- Holds up one front corner of a small folding drone on the ground.
- Datum: the flat underside of the rotor pod, on the rotor's axis. The ground is 27.5 mm below it.
- A round spigot of 6.9 mm diameter stands 2.4 mm down from the pod on that axis.
- When the arm is folded, the body's side wall comes within 5.8 mm of the axis.
- Load: the aircraft weighs up to 140 g. A bad landing can put all of it on one leg: 1.4 N at rest, and several times that on impact, partly sideways.
- It stands on floors and tables and must not scratch them.
- Needed: 400,000 a year.

Weight at the end of an arm is worth saving, so the leg is a hollow ABS cone. It is 27.5 mm long and tapers 4° a side, from 9.4 mm at the pod to about 5.6 mm at the ground. That puts the most width at the top, where a sideways knock bends it most, and its 4.7 mm radius clears the folded body.

The bore follows the same taper, which keeps the wall near 1.1 mm all the way down and lets the moulding leave its core easily. The sole is 1.3 mm thick, with a 1.2 mm radius round its edge for tabletops.

At the top, a 7 mm socket fits the spigot with 0.1 mm for glue. It is 2.6 mm deep, so the leg seats on the pod and not on the spigot's end.

The model, in FreeCAD:

```python
"""Front leg. A hollow cone that hangs from z = 0"""

import math
import FreeCAD as App
import Part
from FreeCAD import Vector

FRONT_Z = 33.5
POD_BOTTOM = 6
LEG_D, LEG_TAPER, LEG_SOLE, SPIGOT_D, SPIGOT_H = 9.4, 4, 1.3, 7, 2.4


def tan(degrees):
    return math.tan(math.radians(degrees))


length = FRONT_Z - POD_BOTTOM

seat, floor = -SPIGOT_H - 0.2, LEG_SOLE - length
leg = Part.makeCone(LEG_D / 2 - length * tan(LEG_TAPER), LEG_D / 2, length, Vector(0, 0, -length))
leg = leg.makeFillet(1.2, [e for e in leg.Edges if e.CenterOfMass.z < -length + 0.01])

bore = SPIGOT_D / 2 - 0.1
socket = Part.makeCylinder(SPIGOT_D / 2, -seat, Vector(0, 0, seat))
step = Part.makeCone(bore, SPIGOT_D / 2, 0.1, Vector(0, 0, seat - 0.1))
hollow = Part.makeCone(bore - (seat - floor) * tan(LEG_TAPER), bore, seat - 0.1 - floor, Vector(0, 0, floor))
leg = leg.cut(socket.multiFuse([step, hollow]))

result = leg
Part.show(result)
```
